Smoke from a laser cut leaves through the side of a sheet steel hood, into the customer's extraction hose. The hose has a bore of 110 mm and needs something to push onto and be clamped to.

The hood's wall is upright, flat and 1.5 mm thick, in mild steel, and is powder coated after assembly. Take the centre of the outlet as zero. The wall reaches from 11 mm above it to 56 mm above it, where the top 3.5 mm bends away, so it backs only the upper part of the outlet. The port cut in it is 88 mm in diameter. A moving clamp passes below, with its top 60 mm under the centre. The hose end weighs about 1 kg. We build 120 machines a year, with one outlet each.

A plain ring does this: 110 mm outside to fit the hose, and 40 mm long, which leaves room for a hose clamp. Its lowest point is 55 mm under the centre, which leaves 5 mm above the moving clamp for the hose's wall and a flat hose clamp. Its 107 mm bore leaves the 88 mm port fully open.

The material is 1.5 mm DC01, the same thickness as the hood's wall, so the two can be welded without one burning through first, and coated together. Only the arc that lies more than 11 mm above the centre meets the wall. That is about 157 degrees, or 150 mm of weld, of which the top 33 mm bridges a gap of up to 1 mm at the bend. It is ample for a 10 N hose end.

The blank is a laser-cut strip, rolled to a ring and welded at its seam. For 120 a year that needs no tooling, and the diameter can be set to the hose.

The model, in build123d:

```python
"""Fume collar."""

from build123d import *

COVER_T = 1.5
COLLAR_D = 110
COLLAR_L = 40

with BuildPart() as collar:
    with BuildSketch():
        Circle(COLLAR_D / 2)
        Circle(COLLAR_D / 2 - COVER_T, mode=Mode.SUBTRACT)
    extrude(amount=COLLAR_L)

result = collar.part
```
